- Link between a robot arm's shoulder and elbow, whose axes are parallel to y. Datum: shoulder axis at z = 0; elbow at z = 290.
- Both joint modules seat on the plane y = 48 and lie below it, but for the elbow module's rear end, 64 mm across, which passes up through its seat; near the link they are 110 mm across at the shoulder, 94 at the elbow. Their screws suit a 12 mm grip.
- Shoulder output: 30 mm pilot; 14 M4 on a 77 mm circle, in 22.5° steps from the link's line, none at ±90°; dowel at 191.25°; an 8 mm stop pin at z = 53.
- Elbow seat: 66 mm pilot; eight M4 on an 84 mm circle from 22.5°; dowel at 0°.
- Covers: land at y = 66, M4 at x = ±20, z = 54, 70, 220, 236; room within x = ±47 at y = 54; at y = 66 it is ±43.5 at z = 78 and 212, and more toward the joints.
- A 2 mm lid closes it at y = 18; M3 at x = ±41.25, z = 65 to 237 in steps of 43.
- Cables run along the outside.
- Load: 102 N m bending, 25 N m twist. 20 a year.

Strength is easily had; the hand's steadiness depends on stiffness, above all in twist. An open channel twists far more than a closed tube, so I mill a box between the two modules that the lid closes. It is 88 mm wide with 5.5 mm walls and a 4 mm floor. At the middle, 102 N m gives 102,000 x 44 / 827,000 = 5.4 MPa, even without the lid.

The box ends are hollowed to 59 and 50 mm radius, which clears the modules by 4 and 3 mm.

The two eyes are 18 mm thick, up to the covers' plane. Counterbores 6 mm deep restore the 12 mm grip for the modules' screws. Between the eyes the outside is cut back by 12 mm, where the cables lie under the cover. Sharp outer corners on the eyes there, at x = ±44 and z = 78 and 212, would stand 0.5 mm into the covers. A 2 mm chamfer round both eyes at y = 66 brings them in to x = ±42, which leaves 1.5 mm at that height.

It comes from one 6061 block. Both seats and the box open to the same side and are cut in one set-up, so the axes stay parallel.

The part in CadQuery (millimetres):

```python
"""Upper arm frame. A box between two thick eyes; its lid closes the section."""

import math
import cadquery as cq

SIDES = (-1, 1)
PITCH = {3: 0.5, 4: 0.7}
CLEAR = 4.5
UNDERSIZE = 0.02  # off the hole for a stop pin or a thin bearing
UPPER_ARM = 290

# The modules that the two eyes carry
OUT_SCREWS, GRID, KEEPERS, DOWEL = 77, 16, (4, 12), 8.5
MOUNT_SCREWS, SCREW_COUNT = 84, 8
PIN_D, PIN_CIRCLE = 8, 106
PLATE = 12
FLANGE_PILOT, COVER_PILOT = 30, 66
DOWEL_D = 3

# The frame
Y, THICK, EYE, HALF_WIDTH = 48, 18, 49, 44
START, THIN = 78, 6  # waist
FLOOR, EDGE = 4, 18
SADDLES = (59, 50)
SCREWS = (65, 108, 151, 194, 237)
RIB, CORNER, BOSS_X = 5.5, 11, 20
BOSSES = (54, 70)
OFFSET = 180 / SCREW_COUNT  # a dowel stands between two screws


def grid_points(places):
    angles = [math.radians(360 * k / GRID) for k in places]
    return [(OUT_SCREWS / 2 * math.cos(a), OUT_SCREWS / 2 * math.sin(a)) for a in angles]


def tapped(body, plane, points, m, depth):
    """Blind threads, with the drill's run-out under them."""
    return (
        body.copyWorkplane(plane)
        .pushPoints(points)
        .cboreHole(m - PITCH[m], m, depth, depth + 2.5 * PITCH[m])
    )


def box(height, inset=0):
    """The upper arm's box, whose ends wrap round the two modules."""
    base = cq.Workplane("XZ", origin=(0, EDGE, 0))
    body = base.moveTo(0, UPPER_ARM / 2).rect(2 * (HALF_WIDTH - inset), UPPER_ARM).extrude(-height)
    for z, r in zip((0, UPPER_ARM), SADDLES):
        saddle = cq.Workplane("XZ", origin=(0, EDGE, z)).circle(r + inset).extrude(-height)
        body = body.cut(saddle)
    return body.edges("|Y").fillet(9 if inset else 2)


# Where the fillets between the eyes and the straight sides begin and end
fillet_r = 2 * CORNER
side_z = math.sqrt((EYE + fillet_r) ** 2 - (HALF_WIDTH + fillet_r) ** 2)
eye_x = (HALF_WIDTH + fillet_r) * EYE / (EYE + fillet_r)
eye_z = side_z * EYE / (EYE + fillet_r)

frame = (
    cq.Workplane("XZ", origin=(0, Y, 0))
    .moveTo(HALF_WIDTH, side_z)
    .lineTo(HALF_WIDTH, UPPER_ARM - side_z)
    .tangentArcPoint((eye_x, UPPER_ARM - eye_z), relative=False)
    .threePointArc((0, UPPER_ARM + EYE), (-eye_x, UPPER_ARM - eye_z))
    .tangentArcPoint((-HALF_WIDTH, UPPER_ARM - side_z), relative=False)
    .lineTo(-HALF_WIDTH, side_z)
    .tangentArcPoint((-eye_x, eye_z), relative=False)
    .threePointArc((0, -EYE), (eye_x, eye_z))
    .tangentArcPoint((HALF_WIDTH, side_z), relative=False)
    .close()
    .extrude(-THICK)
    .faces(">Y").edges().chamfer(2)  # keeps the eyes' corners out of the covers
)
waist = (
    cq.Workplane("XZ", origin=(0, Y + THIN, 0))
    .moveTo(0, UPPER_ARM / 2)
    .rect(2 * EYE, UPPER_ARM - 2 * START)
    .extrude(-THICK)
)
frame = frame.cut(waist).union(box(Y - EDGE)).cut(box(Y + THIN - FLOOR - EDGE, RIB))

# The seat for a module's output flange
outside = cq.Workplane("ZX", origin=(0, Y + THICK, 0))  # points are (z, x)
frame = (
    frame.copyWorkplane(outside)
    .pushPoints([(0, 0)]).hole(FLANGE_PILOT)
    .pushPoints(grid_points([k for k in range(GRID) if k not in KEEPERS]))
    .cboreHole(CLEAR, 8, THICK - PLATE)
    .pushPoints(grid_points([DOWEL])).hole(DOWEL_D + 0.2)
)

# The stop pin, reamed from the module's side
frame = (
    frame.copyWorkplane(cq.Workplane("XZ", origin=(0, Y, 0)))
    .pushPoints([(0, PIN_CIRCLE / 2)])
    .cboreHole(PIN_D - 0.2, PIN_D - UNDERSIZE, PLATE, PLATE + 1)
)

# The seat for a module's rear cover
frame = (
    frame.copyWorkplane(cq.Workplane("ZX", origin=(0, Y + THICK, UPPER_ARM)))
    .pushPoints([(0, 0)]).hole(COVER_PILOT)
    .polarArray(MOUNT_SCREWS / 2, OFFSET, 360, SCREW_COUNT)
    .cboreHole(CLEAR, 8, THICK - PLATE)
    .pushPoints([(MOUNT_SCREWS / 2, 0)]).hole(DOWEL_D + 0.2)
)

# Threads for the shell and the lid
boss_points = [(z, side * BOSS_X) for side in SIDES for b in BOSSES for z in (b, UPPER_ARM - b)]
frame = tapped(frame, outside, boss_points, 4, 9)
lid_screws = [(side * (HALF_WIDTH - RIB / 2), z) for side in SIDES for z in SCREWS]
frame = tapped(frame, cq.Workplane("XZ", origin=(0, EDGE, 0)), lid_screws, 3, 7)

result = frame
```
